- Hand lever of a toggle latch that locks a drone's folding arm open.
- Datum: its pivot, at the middle of a 16 mm thick lug; s runs along the lever, w away from the arm, and −z is up.
- Pivot pin: 5 mm.
- A 4 mm link runs back along the lever from a 7.5 mm cross pin at s = 68.
- Shut, a pin in the arm's ear stands at s = 15, w = 1. The ear is 16 mm thick, reaches w = 6.2 and runs out at s = 33. The pin's 10 mm head reaches z = −11.2, and an M6 spring plunger in the lever must drop into it.
- Shut, the lever rests on the arm's flat, 10 mm from the pivot's axis, 3 to 5° past dead centre.
- Load: an estimated 3.7 kN of pull between pivot and cross pin.
- Worked by bare hand, outdoors.
- 300 a year.

The lever is a pulled strap, a housing for the link and a handle in one, so I mill it from 7075-T6 as a channel open toward the arm.

At the root it forks over the lug with 0.2 mm each side. Each cheek is 7.8 mm thick at the pivot, so the pin bears at 3,700 / (2 × 5 × 7.8) = 47 MPa. The upper cheek, at −z, is recessed to 11.5 mm for the pin's head and threaded M6 above it for the plunger.

Only the root needs that height. Two ramps bring it from 34 mm down to 26 and then 19 mm at the cross pin, where a 6.4 mm groove takes the link.

A heel at s = 74 lands on the arm's flat and stops the toggle 3.7° past dead centre. Beyond it the tail hooks outward, so that fingers can get behind it. Square edges would be too sharp there for a bare hand, so I chamfer those of both side faces by 0.5 mm, from the ramps' end to the tip. The tip's two corners have a radius of 0.6 mm, so that the chamfer can run round them.

CAD program (FreeCAD, mm):

```python
"""Latch lever left."""

import FreeCAD as App
import Part
from FreeCAD import Vector
from math import asin, atan2, cos, degrees, dist, hypot, radians, sin, tan

PIVOT = (0, -22)
RIB_Y = 28
LATCH_Y = 38
LEVER_PIVOT = (2.5, LATCH_Y)
EAR = (18, LATCH_Y)
LEVER_LENGTH = 68
LEVER_HEEL = (74, -5.4)  # lands on the arm's flat
LEVER_OUTLINE = [(-5.5, -5.5, 5), (14, -6.2, 20), (30, -3.8, 20), (*LEVER_HEEL, 2), (85.5, -3, 3), (85, 9, 5), (96.5, 20.3, 4),
                 (108.6, 20.8, 3.1), (110, 16.8, 0.6), (111.5, 17.2, 0.6), (111, 23, 2), (95.5, 22.6, 5), (81, 8.2, 6), (65.5, 12.4, 9),
                 (56.5, 8.3, 7), (47, 13.4, 5), (33, 12.7, 20), (11, 12.5, 3), (-5.5, 3.5, 5)]
LEVER_HEIGHTS = [(34, 17), (43, 13), (51, 13), (59, 9.5)]  # (s, half height)
TAIL_EDGE = 0.5  # chamfer for the bare hand; every outer corner of the outline has a larger radius
ROOT_STEP_AT, ROOT_STEP_ANGLE, ROOT_STEP = 6, 45, 1  # the cheeks step down round the pivot
FORK_HALF, FORK_END, FORK_R, GROOVE_HALF, CHANNEL_FLOOR, WEB_START = 8.2, 34, 3.2, 3.2, 6.6, 7
LANYARD_HOLE, LANYARD_HOLE_D = (47.5, 9.4), 2.5
SMALL_PIN = 5
HEAD_WAY, HEAD_WAY_TOP = (8.5, 21), 11.5  # recess in the lever's upper cheek for the ear pin's head
BARREL_HOLE = 7.5
LOCK_THREAD = 6
LOCK_SHIFT = 0.5  # the preload draws the ear pin so far toward the lever's pivot
LATCH_PLAY, LATCH_STRAIN = 0.25, 0.45
PIN_EDGE = 0.3


def polar(origin, length, angle):
    return origin[0] + length * cos(radians(angle)), origin[1] + length * sin(radians(angle))


def heading(a, b):
    return degrees(atan2(b[1] - a[1], b[0] - a[0]))


def turned(point, angle, about=(0, 0)):
    return polar(about, dist(about, point), heading(about, point) + angle)


def both_ends(half):
    return half + [(x, -y, *rest) for x, y, *rest in half[::-1]]


def outline(corners):
    """A face in XY through corners (x, y) or (x, y, radius)."""
    points = [Vector(c[0], c[1], 0) for c in corners]
    bends = []  # (start, middle, end) of each corner
    for i, (x, y, *radius) in enumerate(corners):
        point = points[i]
        if not radius or not radius[0]:
            bends.append((point, None, point))
            continue
        r = radius[0]
        back = (points[i - 1] - point).normalize()
        ahead = (points[(i + 1) % len(points)] - point).normalize()
        half_angle = back.getAngle(ahead) / 2
        reach = r / tan(half_angle)
        middle = point + (back + ahead).normalize() * (r / sin(half_angle) - r)
        bends.append((point + back * reach, middle, point + ahead * reach))
    edges = []
    for last, (start, middle, end) in zip(bends[-1:] + bends[:-1], bends):
        if (start - last[2]).Length > 1e-6:
            edges.append(Part.LineSegment(last[2], start).toShape())
        if middle is not None:
            edges.append(Part.Arc(start, middle, end).toShape())
    return Part.Face(Part.Wire(edges))


def upright(face):
    """The face turned from XY into XZ."""
    return face.rotated(Vector(0, 0, 0), Vector(1, 0, 0), 90)


def extrude_both(face, reach):
    """The face extruded by the vector reach to each side."""
    return face.translated(reach * -1).extrude(reach * 2)


def pin_hole(d, half, edge=PIN_EDGE):
    """A through hole along z with a lead-in at the faces above and below."""
    profile = outline(both_ends([(0, half), (d / 2 + edge, half), (d / 2, half - edge)]))
    return upright(profile).revolve(Vector(0, 0, 0), Vector(0, 0, 1), 360)


LATCH_SQUEEZE = degrees((LATCH_PLAY + LATCH_STRAIN) / (LATCH_Y - PIVOT[1]))  # the shut latch presses the arm so far on after the stop faces of its hinge have met
SHUT_EAR = turned(EAR, LATCH_SQUEEZE, PIVOT)
HEEL_DROP = RIB_Y - turned(LEVER_PIVOT, -LATCH_SQUEEZE, PIVOT)[1]
LOCK_ANGLE = LATCH_SQUEEZE + degrees(asin(HEEL_DROP / hypot(*LEVER_HEEL))) - heading((0, 0), LEVER_HEEL)  # the heel lands 3.7 degrees past dead centre
LOCK_POINT = polar((0, 0), dist(LEVER_PIVOT, EAR) - LOCK_SHIFT, heading(LEVER_PIVOT, SHUT_EAR) - LOCK_ANGLE)  # on the lever, over the ear pin when the latch is shut
LEVER_HALF = LEVER_HEIGHTS[0][1]
ROOT_HALF = LEVER_HALF - ROOT_STEP
LEVER_BORES = [((0, 0), SMALL_PIN, ROOT_HALF), ((LEVER_LENGTH, 0), BARREL_HOLE, LEVER_HEIGHTS[-1][1])]
LEVER_BACK, LEVER_TIP = LEVER_OUTLINE[0][0] - 1, max(p[0] for p in LEVER_OUTLINE) + 1


def lever_channel_face():
    """The fork, with the recess in its upper cheek, and the link's groove, as s and height."""
    mouth, wall = (LEVER_BACK - 6, FORK_HALF), [(FORK_END, FORK_HALF, FORK_R), (FORK_END, GROOVE_HALF), (LEVER_TIP, GROOVE_HALF)]
    recess = [(HEAD_WAY[0], FORK_HALF), *[(s, HEAD_WAY_TOP, FORK_R) for s in HEAD_WAY], (HEAD_WAY[1], FORK_HALF)]
    return outline([mouth, *recess, *both_ends([mouth, *wall])[1:]])


def lever_tail():
    """The lever from the ramps' end to its tip, with the edges of both side faces broken."""
    start, half = LEVER_HEIGHTS[-1]
    tail = extrude_both(outline(LEVER_OUTLINE), Vector(0, 0, half))
    rims = [e for e in tail.Edges if abs(abs(e.CenterOfMass.z) - half) < 1e-4]
    tail = tail.makeChamfer(TAIL_EDGE, rims)
    beyond = Part.makeBox(LEVER_TIP - start, 2 * LEVER_LENGTH, 2 * LEVER_HALF, Vector(start, -LEVER_LENGTH, -LEVER_HALF))
    return tail.common(beyond)


def lever_form():
    side_view = outline(both_ends([(LEVER_BACK, LEVER_HALF), *LEVER_HEIGHTS]))
    form = extrude_both(outline(LEVER_OUTLINE), Vector(0, 0, LEVER_HALF))
    form = form.common(extrude_both(upright(side_view), Vector(0, LEVER_LENGTH, 0)))
    for side in (-1, 1):
        root = Part.makeBox(LEVER_HALF + ROOT_STEP_AT, 2 * LEVER_HALF, 2 * ROOT_STEP,
                            Vector(-LEVER_HALF, -LEVER_HALF, side * LEVER_HALF - ROOT_STEP))
        form = form.cut(root.rotated(Vector(0, 0, 0), Vector(0, 0, 1), ROOT_STEP_ANGLE))
    return form.fuse(lever_tail()).removeSplitter()


def make_lever():
    """The right-hand lever, with its upper cheek at +z; the left one is its mirror image, with the upper cheek at -z.
    Only the upper cheek is tapped for the plunger; shut, the two cheeks cover both ends of the ear pin."""
    lever = lever_form()
    channel = upright(lever_channel_face()).translated(Vector(0, CHANNEL_FLOOR, 0))
    lever = lever.cut(channel.extrude(Vector(0, -LEVER_LENGTH, 0)))
    fork = outline(both_ends([(LEVER_BACK - 6, FORK_HALF), (WEB_START, FORK_HALF, FORK_R)]))
    lever = lever.cut(extrude_both(upright(fork), Vector(0, LEVER_LENGTH, 0)))
    for point, d, half in LEVER_BORES:
        lever = lever.cut(pin_hole(d, half).translated(Vector(*point, 0)))
    lever = lever.cut(Part.makeCylinder(LANYARD_HOLE_D / 2, 2 * LEVER_HALF, Vector(*LANYARD_HOLE, -LEVER_HALF)))
    lever = lever.cut(Part.makeCylinder(LOCK_THREAD / 2, LEVER_HALF - HEAD_WAY_TOP, Vector(*LOCK_POINT, HEAD_WAY_TOP)))
    return lever.removeSplitter()


result = make_lever().mirror(Vector(0, 0, 0), Vector(0, 0, 1))
Part.show(result)
```
